This cover closes the outer side of a folding robot's lower leg, left or right, and hides screws and a cable. Measure x from the robot's midplane, y along the leg from halfway between its two hinge axes (at y = ±163.6 mm), and z square to both. The leg's plate fills x = 100 to 109.5 and z = ±48, with M4 threads in its lower edge at x = 104.8, y = ±70. Screw heads and cable reach x = 119. On the plate's inner side, the cover also surrounds the drives, of radius 55 about the hinges, and a sheet lid at x = 58.5 to 60, which reaches radius 59.2 about the hinges and z = ±59.2 between them. The neighbouring links turn between x = ±54 and are rounded to radius 62 about the hinges, which the cover should match. Folded, the leg lies in a well that leaves radius 67 about the hinges, and x = 139 level with the lower hinge; below that, its sides lean in by 3°. The cover carries no structural load but takes kicks and knocks. 200 a year.

The part is a deep box about 451 mm long with mounts inside, which vacuum forming can't give. I mould it in tough PC-ABS and paint it. To justify a tool at 200 a year, the shape is symmetric along and across the leg, so one moulding serves both sides.

It runs from x = 55, 1 mm clear of the turning links, to x = 134. That leaves 5 mm to the well's side level with the lower hinge, and 3 mm at the foot of the flat outer face, 38 mm below. Four channels slide over the plate's edges and locate the cover in z. Two screws go in from below, through holes drilled in a jig, and hold it in x and y. They are out of sight while the leg is folded; when the robot stands, they sit in two 8.2 mm holes that face forward.

The outer face is 2.5 mm thick. A shallow waist runs round the outside at x = 71 and needs two slides in the tool. The core has to draw straight out past that waist, so the flank beyond it is about 4 mm thick. I accept the risk of sink marks there, under paint.

Both screws are in the lower edge. If they alone held the cover in x, a kick on its upper half could tilt it, and about half a degree closes the 1 mm gap to the turning links. So each channel has a rib that runs from the outer face to x = 109.6 and reaches in to z = ±43, clear of screw heads and cable, where it stops on the plate's outer face. With 0.1 mm of play there and 0.25 mm at the screws, the cover can still swing by 0.35 mm over the 140 mm between the ribs. That brings its ends, 156 mm beyond the ribs, at most 0.1 + 0.35 × 156 / 140 = 0.5 mm closer to the links, half the gap. The ribs are 2 mm thick at the plate and, with their draft, about 2.7 mm at the outer face. These ribs, and the channels' walls, which are 3.3 mm thick where they meet the cover's 2.5 mm outer face, can leave sink marks on that face too.

The part in CadQuery (millimetres):

```python
"""Shank cheek."""

import math
import cadquery as cq

ANKLE = (182, 120)
KNEE = (-124, 236)
PLATE = 9.53
COVER = 2
MOULD_DRAFT = math.tan(math.radians(1))
CLEAR = {2: 2.4, 2.5: 2.9, 3: 3.4, 4: 4.5, 5: 5.5, 6: 6.6, 8: 9}  # ISO 273 clearance holes
FORK_X = 100
KNEE_R = 62
CHEEK_FROM, CHEEK_TO, CHEEK_EDGE_R, CHEEK_WALL, GROOVE_X, GROOVE_W, GROOVE_DEPTH = 55, 134, 24, 2.5, 71, 22, 2.5
SHANK = math.dist(ANKLE, KNEE)
SHANK_ENDS = ((-SHANK / 2, 0), (SHANK / 2, 0))  # knee and ankle, from the shank's middle
SHANK_R = 48
CHEEK_SCREWS = (-70, 70)
CHEEK_RIB, CHEEK_RIB_REACH, CHEEK_RIB_PLAY = 2, 5, 0.1  # thickness at the tip; reach over the plate's outer face, and play before it


def outline(*corners):
    """A polygon of corners (u, v), or (u, v, radius) where they are rounded."""
    points = [c[:2] for c in corners]
    sketch = cq.Sketch().polygon(points + points[:1])
    for u, v, radius in (c for c in corners if len(c) == 3):
        sketch = sketch.reset().vertices(cq.selectors.NearestToPointSelector((u, v, 0))).fillet(radius)
    return sketch.reset()


def loft_oblongs(*sections):
    """A loft along x through oblongs (x, y0, y1, z0, z1)."""
    body = cq.Workplane("YZ")
    for x, y0, y1, z0, z1 in sections:
        middle = cq.Workplane("YZ", origin=(x, (y0 + y1) / 2, (z0 + z1) / 2))
        body = body.copyWorkplane(middle).rect(abs(y1 - y0), abs(z1 - z0))
    return body.loft()


def rods(d, spots, start, end):
    return cq.Workplane("XY", origin=(0, 0, start)).pushPoints(spots).circle(d / 2).extrude(end - start)


def sausage(half_section, front, rear):
    """A half section (x, z above 0) drawn along y from front to rear, with both ends turned about x."""
    at_front = cq.Workplane("XZ", origin=(0, front, 0))
    at_rear = cq.Workplane("XZ", origin=(0, rear, 0))
    return (
        at_front.placeSketch(half_section).extrude(front - rear)
        .mirror("XY", union=True)
        .union(at_front.placeSketch(half_section).revolve(180, (0, 0, 0), (1, 0, 0)))
        .union(at_rear.placeSketch(half_section).revolve(180, (0, 0, 0), (-1, 0, 0)))
    )


CHEEK_HOLES = [(FORK_X + PLATE / 2, y) for y in CHEEK_SCREWS]


def cheek_blank():
    """As moulded: a waist outside, a drafted room inside, and four channels by which it slides over the shank's plate, each with a rib that stops on it."""
    (knee, _), (ankle, _), before, after = *SHANK_ENDS, GROOVE_X - GROOVE_W / 2, GROOVE_X + GROOVE_W / 2
    floor, waist = CHEEK_TO - CHEEK_WALL, KNEE_R - GROOVE_DEPTH - 1.3
    outside = outline((CHEEK_FROM, 0), (CHEEK_TO, 0), (CHEEK_TO, KNEE_R, CHEEK_EDGE_R), (after, KNEE_R, 25), (GROOVE_X, KNEE_R - GROOVE_DEPTH - 0.6, 22), (before, KNEE_R, 12), (CHEEK_FROM, KNEE_R))
    inside = outline((CHEEK_FROM, 0), (floor, 0), (floor, waist - 0.6, CHEEK_EDGE_R - 4), (GROOVE_X - 4, waist, 10), (before, KNEE_R - COVER - 0.1), (CHEEK_FROM, KNEE_R - COVER))
    room = sausage(inside, knee, ankle)

    channels = cq.Workplane("XY")
    for y in CHEEK_SCREWS:
        walls = []
        for grown in (0, -CHEEK_WALL):
            sections = []
            for x in (FORK_X - 2, CHEEK_TO):
                draft = MOULD_DRAFT * (x - FORK_X - PLATE) * (-1 if grown else 1) + grown
                sections.append((x, y - 8 - draft, y + 8 + draft, draft - SHANK_R, -KNEE_R))
            walls.append(loft_oblongs(*sections))
        rib = []  # it keeps a kick from tilting the cover into the turning links
        for x in (FORK_X + PLATE + CHEEK_RIB_PLAY, CHEEK_TO):
            draft = MOULD_DRAFT * (x - FORK_X - PLATE)
            rib.append((x, y - CHEEK_RIB / 2 - draft, y + CHEEK_RIB / 2 + draft, -SHANK_R - 1, CHEEK_RIB_REACH + draft - SHANK_R))
        outer, inner = walls
        channels = channels.union(outer.cut(inner).union(loft_oblongs(*rib)))
    channels = channels.mirror("XY", union=True).intersect(room)

    return sausage(outside, knee, ankle).cut(room).union(channels)


def make_shank_cheek():
    return (
        cheek_blank()
        .cut(rods(CLEAR[4], CHEEK_HOLES, 1 - SHANK_R, -SHANK_R - 4))
        .cut(rods(8.2, CHEEK_HOLES, -SHANK_R - 4, -KNEE_R))
    )


result = make_shank_cheek()
```
